- Closes a joint motor behind its rotor and carries the electronics. 3,000 a year.
- Datum: case front, z = 0, rear negative; y up.
- Housing: 72 mm bore, rear edge z = -26.5; six radial M2.5 at z = -23, every 60° from x.
- Rotor: web to z = -19.4. Its bearing, 15 mm outside, lies at z = -19.7 to -23.7, with a 16.5 x 0.8 front flange and a wave washer (17 mm, fitted 0.55) behind that flange.
- Encoder wheel: bearing bore 2 mm, at y = 17.2, z = -21.8 to -24.1.
- Board: 57 mm, front z = -27.2; M2 on 50 mm at 26, 154, 206, 334°; supports against 25 N at x = ±10, y = -12.
- Rear cover: 61.2 mm, from z = -27.7; M2.5 on 52.4 mm at 45°.
- Bracket: z = -34.2, four M3 on 68 mm at 45°; 11 N m.
- Motor plug: enters from below, 16.6 mm wide opening.
- Lead clip: flat at y = -36.8.

Bearing seat, spigot and cover seat share one axis, so the part is turned from 6061-T6 bar; the rest is milled, then it is tumbled and anodised.

A 71.97 mm spigot centres it in the housing. The floor, z = -20 to -21.3, runs 0.6 mm behind the rotor. Its boss holds the bearing in a 15.01 mm sliding seat, so the wave washer in the recess can push it forward.

The tray is 57.6 mm wide. Posts carry the board's screws, and two 3 mm rests carry the board against the 25 N. A 1.96 mm pivot with a 2.8 mm shoulder takes the encoder wheel.

Four lugs, 8 mm wide, are left of the rim. They centre the rear cover and take the bracket: 11 N m at 34 mm is 81 N a lug, or about 7 MPa of bending at its foot.

Five pockets in the rim save mass and leave solid metal at the radial screws. The plug's notch stops at the floor, which keeps the leads off the rotor.

CAD program (FreeCAD, mm):

```python
"""Middle cover."""

import math
import FreeCAD as App
import Part
from FreeCAD import Vector

LEAD_IN, EDGE = 0.3, 0.2
BOND = 0.04
DRILL_POINT = 140
PITCH = {2: 0.4, 2.5: 0.45, 3: 0.5}  # metric coarse
CASE_D, CASE_CHAMFER = 76, 0.3
CASE_BORE = 72
CASE_END = -26.5
MOUNT_CIRCLE, MOUNT_THREAD = 68, 3  # one M3 in each lug, for the bracket
MOUNT_DEPTH = 6
CASE_SCREW_Z = -23
FLAT_Y = -36.8
CLIP_W = 19
NOTCH_W, CORNER = 16.6, 1.6
HUB_BEARING, HUB_BEARING_FLANGE = (10, 15, 4, 11.2, 13.6), (16.5, 0.8)  # F6700ZZ
WHEEL_BEARING = (2, 5, 2.3, 2.9, 4.2)
HUB_SEAT_D = HUB_BEARING[1]
SLIDING = 0.01
HUB_SHOULDER = -19.7
WAVE_FITTED = 0.55
FLOOR_FRONT, FLOOR_REAR, FLOOR_EDGE, SHOULDER, DECK, TRAY_BORE = -20, -21.3, -35.1, -27.2, -27.7, 57.6
BOSS_D, BOSS_END, WAVE_SEAT_D = 19.5, -23.5, 17.4
WAVE_SEAT = HUB_SHOULDER - HUB_BEARING_FLANGE[1] - WAVE_FITTED
CASE_SCREW_DEPTH, SPIGOT_PLAY, DECK_BEVEL = 5, 0.03, 1
NOTCH_END = -27
LUG_D, LUG_W, LUG_END = 74.6, 8, -34.2  # they take the bracket, which lies behind the rear cover and the plugs
COVER_CIRCLE, COVER_POST_D, COVER_DEPTH, TRAY_RADIUS = 52.4, 5.6, 4.6, 2.1
BOARD_CIRCLE, BOARD_ANGLES, BOARD_POST_D, BOARD_DEPTH = 50, (26, 154, 206, 334), 4.6, 4.2
RESTS, REST_D = [(-10, -12), (10, -12)], 3  # they carry the board between the rows of transistors
POCKET_CIRCLE, POCKET_W, POCKET_FLOOR = 64.6, 4.4, -26.4
POCKETS = ((9, 51), (69, 111), (129, 171), (189, 231), (309, 351))
PIVOT_D, PIVOT_SHOULDER_D = WHEEL_BEARING[0] - BOND, 2.8
ENCODER_MODULE = 0.3
PINION_TEETH = 42
WHEEL_TEETH = 72
WHEEL_Y = ENCODER_MODULE * (PINION_TEETH + WHEEL_TEETH) / 2 + 0.1  # with room for the mouldings to stray and swell
WHEEL_FRONT = -21.8
COVER_D = 61.2
COVER_PLAY = 0.1
X, Y, Z = Vector(1, 0, 0), Vector(0, 1, 0), Vector(0, 0, 1)


def polar(r, angle):
    return Vector(r * math.cos(math.radians(angle)), r * math.sin(math.radians(angle)), 0)


def circle_of(d, count, start=0):
    return [polar(d / 2, start + 360 / count * k) for k in range(count)]


def chamfered(corners):
    """(radius, z) points from corners (diameter, z) or (diameter, z, chamfer)."""
    plain, points = [(c[0] / 2, c[1]) for c in corners], []
    for k, corner in enumerate(corners):
        here = plain[k]
        if len(corner) == 2:
            points.append(here)
            continue
        for other in (plain[k - 1], plain[(k + 1) % len(plain)]):
            share = corner[2] / math.dist(here, other)
            points.append(tuple(a + (b - a) * share for a, b in zip(here, other)))
    return points


def polygon(points):
    return Part.Face(Part.makePolygon(points + points[:1]))


def turned(*corners):
    """The solid of revolution about Z with that half section."""
    return polygon([Vector(r, 0, z) for r, z in chamfered(corners)]).revolve(Vector(0, 0, 0), Z, 360)


def point_of(d):
    return d / 2 / math.tan(math.radians(DRILL_POINT / 2))


def tap_drill(thread, depth):
    """Diameter and full depth of the drilled hole under a thread."""
    return thread - PITCH[thread], depth + 1.6 * PITCH[thread]


def blind_hole(d, depth, drill, drilled, mouth=0.15):
    """A tapped or reamed hole, from z = 0 downward."""
    return turned((0, 0), (d + 2 * mouth, 0), (d, -mouth), (d, -depth), (drill, -depth), (drill, -drilled), (0, -drilled - point_of(drill)))


def tapped(thread, depth):
    return blind_hole(thread, depth, *tap_drill(thread, depth))


def from_rear(z, points):
    return [App.Placement(p + Z * z, App.Rotation(X, 180)) for p in points]


def radial(r, z, angle):
    return App.Placement(polar(r, angle) + Z * z, App.Rotation(Z, polar(1, angle)))


def placed(shape, placements):
    return [shape.transformed(p.toMatrix()) for p in placements]


def arc(a, b, c):
    return Part.Arc(a, b, c).toShape()


def scaled(v, length):
    return v * (length / v.Length)


def rounded(box, axis, radius=CORNER):
    """A box with its edges along the axis rounded."""
    return box.makeFillet(radius, [e for e in box.Edges if abs(e.Curve.Direction.dot(axis)) > 0.9])


COVER_SCREWS = circle_of(COVER_CIRCLE, 4, 45)
BOARD_SCREWS = [polar(BOARD_CIRCLE / 2, a) for a in BOARD_ANGLES]
REAR_MOUNTS = circle_of(MOUNT_CIRCLE, 4, 45)
PIVOT_END = WHEEL_FRONT - WHEEL_BEARING[2]


def cutter_corner(side, following):
    """Where the centre of the cutter turns from one side of the tray to the following one."""
    (p, _, r), (q, _, s) = side, following
    d = (q - p).Length
    along = scaled(q - p, 1)
    left = Vector(-along.y, along.x, 0)
    a = (r ** 2 - s ** 2 + d ** 2) / (2 * d)
    h = math.sqrt(r ** 2 - a ** 2)
    between_posts = p.Length > 1 and q.Length > 1
    return p + along * a + left * (h if between_posts else -h)


def tray(board_posts, z, height):
    """The inside of the middle cover, with the posts of the rear cover, and with or without the board's."""
    # Sides, counterclockwise: centre, radius, radius of the cutter's path
    wall = (Vector(0, 0, 0), TRAY_BORE / 2, TRAY_BORE / 2 - TRAY_RADIUS)
    sides = []
    for k in range(4):
        cover_post = (COVER_SCREWS[k], COVER_POST_D / 2, COVER_POST_D / 2 + TRAY_RADIUS)
        board_post = (BOARD_SCREWS[k], BOARD_POST_D / 2, BOARD_POST_D / 2 + TRAY_RADIUS)
        if not board_posts:
            sides += [wall, cover_post]
        elif k % 2 == 0:
            sides += [wall, board_post, cover_post]
        else:
            sides += [wall, cover_post, board_post]
    count = len(sides)
    corners = [cutter_corner(sides[k - 1], sides[k]) for k in range(count)]
    edges = []
    for k, (centre, r, path) in enumerate(sides):
        start, end = corners[k], corners[(k + 1) % count]
        first = centre + (start - centre) * (r / path)
        last = centre + (end - centre) * (r / path)
        if centre.Length > 1:
            middle = centre - scaled(centre, r)
        else:
            middle = scaled(first + last, r)
        edges.append(arc(first, middle, last))
        centre, r, path = sides[(k + 1) % count]
        onward = centre + (end - centre) * (r / path)
        edges.append(arc(last, end + scaled(last + onward - end * 2, TRAY_RADIUS), onward))
    room = Part.Face(Part.Wire(edges))
    room.translate(Z * z)
    return room.extrude(Z * height)


def rim_pocket(a, b):
    r, w = POCKET_CIRCLE / 2, POCKET_W / 2
    middle = (a + b) / 2
    slot = Part.Face(Part.Wire([
        arc(polar(r + w, a), polar(r + w, middle), polar(r + w, b)),
        arc(polar(r + w, b), polar(r, b) + polar(w, b + 90), polar(r - w, b)),
        arc(polar(r - w, b), polar(r - w, middle), polar(r - w, a)),
        arc(polar(r - w, a), polar(r, a) + polar(w, a - 90), polar(r + w, a)),
    ]))
    slot.translate(Z * POCKET_FLOOR)
    return slot.extrude(Z * (FLOOR_FRONT - POCKET_FLOOR))


def lugs():
    bars = []
    for k in range(4):
        bar = Part.makeBox(2 * LUG_W, LUG_W, DECK - LUG_END + 2, Vector(MOUNT_CIRCLE / 2 - LUG_W, -LUG_W / 2, LUG_END - 1))
        bars.append(bar.rotated(Vector(0, 0, 0), Z, 45 + 90 * k))
    return bars


HUB_SEAT_G7, LUG_BORE = HUB_SEAT_D + SLIDING, COVER_D + COVER_PLAY
MIDDLE_SECTION = [(WAVE_SEAT_D, FLOOR_FRONT), (CASE_BORE - SPIGOT_PLAY, FLOOR_FRONT, 0.5), (CASE_BORE - SPIGOT_PLAY, CASE_END), (CASE_D, CASE_END, EDGE), (CASE_D, DECK, CASE_CHAMFER), (LUG_D, DECK),
                  (LUG_D, LUG_END, CASE_CHAMFER), (LUG_BORE, LUG_END, LEAD_IN), (LUG_BORE, DECK), (HUB_SEAT_G7, DECK), (HUB_SEAT_G7, WAVE_SEAT, EDGE), (WAVE_SEAT_D, WAVE_SEAT)]

cover = turned(*MIDDLE_SECTION)

# Four lugs stay of the rim; they also centre the rear cover
between_lugs = Part.makeCylinder(CASE_D / 2, DECK - LUG_END, Vector(0, 0, LUG_END)).cut(lugs())
cover = cover.cut(between_lugs)

# The tray, with the boss of the hub bearing, the board's rests and the pivot of the encoder wheel
cover = cover.cut(tray(False, DECK, SHOULDER - DECK))
cover = cover.cut(tray(True, SHOULDER, FLOOR_REAR - SHOULDER)).removeSplitter()
boss = turned((HUB_SEAT_G7, FLOOR_REAR), (BOSS_D, FLOOR_REAR), (BOSS_D, BOSS_END), (HUB_SEAT_G7, BOSS_END))
rests = [Part.makeCylinder(REST_D / 2, FLOOR_REAR - SHOULDER, Vector(x, y, SHOULDER)) for x, y in RESTS]
pivot_shoulder = Part.makeCylinder(PIVOT_SHOULDER_D / 2, FLOOR_REAR - WHEEL_FRONT, Vector(0, WHEEL_Y, WHEEL_FRONT))
pivot = Part.makeCylinder(PIVOT_D / 2, FLOOR_REAR - PIVOT_END, Vector(0, WHEEL_Y, PIVOT_END))
for piece in [boss, *rests, pivot_shoulder, pivot]:
    cover = cover.fuse(piece)
cover = cover.removeSplitter()

# Lightening pockets; the notch for the motor's plug, whose floor shields the leads from the rotor; flat and bevel under the clip
for a, b in POCKETS:
    cover = cover.cut(rim_pocket(a, b))
plug_notch = Part.makeBox(NOTCH_W, NOTCH_END + CASE_D / 2, FLOOR_REAR - DECK + 3, Vector(-NOTCH_W / 2, -CASE_D / 2, DECK - 3))
cover = cover.cut(rounded(plug_notch, Y))
clip_recess = Part.makeBox(2 * CLIP_W, 5, FLOOR_FRONT - FLOOR_REAR, Vector(-CLIP_W, FLOOR_EDGE - 5, FLOOR_REAR))
cover = cover.cut(rounded(clip_recess, Z))
flat = polygon([Vector(-CLIP_W, y, z) for y, z in (
    (FLAT_Y, FLOOR_FRONT), (-CASE_D, FLOOR_FRONT), (-CASE_D, DECK), (FLAT_Y + DECK_BEVEL, DECK), (FLAT_Y, DECK + DECK_BEVEL))])
cover = cover.cut(flat.extrude(X * (2 * CLIP_W)))

holes = placed(tapped(MOUNT_THREAD, MOUNT_DEPTH), from_rear(LUG_END, REAR_MOUNTS))
holes += placed(tapped(2.5, COVER_DEPTH), from_rear(DECK, COVER_SCREWS))
holes += placed(tapped(2, BOARD_DEPTH), from_rear(SHOULDER, BOARD_SCREWS))
holes += placed(tapped(2.5, CASE_SCREW_DEPTH), [radial(CASE_BORE / 2, CASE_SCREW_Z, 60 * k) for k in range(6)])
for hole in holes:
    cover = cover.cut(hole)

result = cover.removeSplitter()
Part.show(result)
```
